The rear bearing of a motor must not move along its axis, because an encoder's gap depends on it. Its outer ring is 26 mm across, with a flat face from 22.1 to 25.2 mm in diameter that stands 0.2 mm proud of the bracket. The bracket has two M3 threads, 6 mm deep, 17 mm from the axis on opposite sides. A 13 mm shaft turns in the middle, and the bearing's seal, set 0.3 mm back inside the flat face, must stay free. A flywheel spins with its face 3.8 mm from the bearing's, and a guard limits the radius to 23.3 mm. Design the part that holds the outer ring in place against 98 N along the shaft; 100,000 are needed a year.

Everything must fit between the bearing and a flywheel 3.8 mm away, so the part is a flat steel plate 3 mm thick, which leaves 0.8 mm. Bore and outline are cut in one stroke of a compound die, then the plate is drilled, countersunk and zinc plated.

A 21 mm bore clears the shaft. Its edge overlaps the seal but stays 0.3 mm off it, and the plate covers the ring's whole flat face. Because the ring stands 0.2 mm proud, the plate bears on it and not on the bracket.

Two ears, 10.8 mm wide, reach out to the screws and end at a radius of 22.4 mm. Raised heads would hit the flywheel, so the screws are countersunk. The countersink is 1.7 mm deep and leaves 1.3 mm of straight hole. With 98 N spread evenly round the bearing's ring, the two 5 mm strips beside the bore see 49 × 9.5 / 15 = 31 MPa in bending, little for S355. Screw tension comes on top, and is the greater load: the plate bears on the ring alone, so each screw bends it over the edge of the ring's flat face, 4.4 mm away. At a usual 1 N·m an M3 screw pulls about 1 / (0.2 × 0.003) = 1,670 N, and the strips would see 1,670 × 4.4 / 15 = 490 MPa, past the 355 MPa at which S355 yields. The screws must therefore be tightened to only 0.4 N·m, with thread lock. Each then pulls about 670 N, which makes 196 MPa, or 227 MPa with the 98 N added, and together they press the ring home with 1,340 N.

The model, in FreeCAD:

```python
"""Bearing retainer."""

import math
import FreeCAD as App
import Part
from FreeCAD import Vector

M3_CLEAR = 3.4
REAR_HOLE_D = 21
RETAINER_T = 3
RETAINER_D = 31
RETAINER_EAR_R = 5.4
RETAINER_SCREW_R = 17
RETAINER_SCREWS = [(0, RETAINER_SCREW_R), (0, -RETAINER_SCREW_R)]
COUNTERSINK_D = 6.72
FILLET_R = 2

# Centre of the fillet between the disc and an ear, and its end on the disc
r = RETAINER_D / 2
fx = RETAINER_EAR_R + FILLET_R
fy = math.sqrt((r + FILLET_R) ** 2 - fx ** 2)
tx = fx * r / (r + FILLET_R)
ty = fy * r / (r + FILLET_R)
half_angle = math.atan2(fy, fx) / 2
mx = fx - FILLET_R * math.cos(half_angle)
my = fy - FILLET_R * math.sin(half_angle)

# Right side of the disc and the upper ear; the other half is the same turned by 180 degrees
half = Part.Wire([
    Part.Arc(Vector(tx, -ty, 0), Vector(r, 0, 0), Vector(tx, ty, 0)).toShape(),
    Part.Arc(Vector(tx, ty, 0), Vector(mx, my, 0), Vector(RETAINER_EAR_R, fy, 0)).toShape(),
    Part.makeLine(Vector(RETAINER_EAR_R, fy, 0), Vector(RETAINER_EAR_R, RETAINER_SCREW_R, 0)),
    Part.Arc(
        Vector(RETAINER_EAR_R, RETAINER_SCREW_R, 0),
        Vector(0, RETAINER_SCREW_R + RETAINER_EAR_R, 0),
        Vector(-RETAINER_EAR_R, RETAINER_SCREW_R, 0),
    ).toShape(),
    Part.makeLine(Vector(-RETAINER_EAR_R, RETAINER_SCREW_R, 0), Vector(-RETAINER_EAR_R, fy, 0)),
    Part.Arc(Vector(-RETAINER_EAR_R, fy, 0), Vector(-mx, my, 0), Vector(-tx, ty, 0)).toShape(),
])
flat = Part.Wire([half, half.rotated(Vector(0, 0, 0), Vector(0, 0, 1), 180)])

retainer = Part.Face(flat).extrude(Vector(0, 0, RETAINER_T))
retainer = retainer.cut(Part.makeCylinder(REAR_HOLE_D / 2, RETAINER_T))

sink_depth = (COUNTERSINK_D - M3_CLEAR) / 2  # 90 degree countersink
for x, y in RETAINER_SCREWS:
    retainer = retainer.cut(Part.makeCylinder(M3_CLEAR / 2, RETAINER_T, Vector(x, y, 0)))
    retainer = retainer.cut(
        Part.makeCone(M3_CLEAR / 2, COUNTERSINK_D / 2, sink_depth, Vector(x, y, RETAINER_T - sink_depth))
    )

result = retainer
Part.show(result)
```
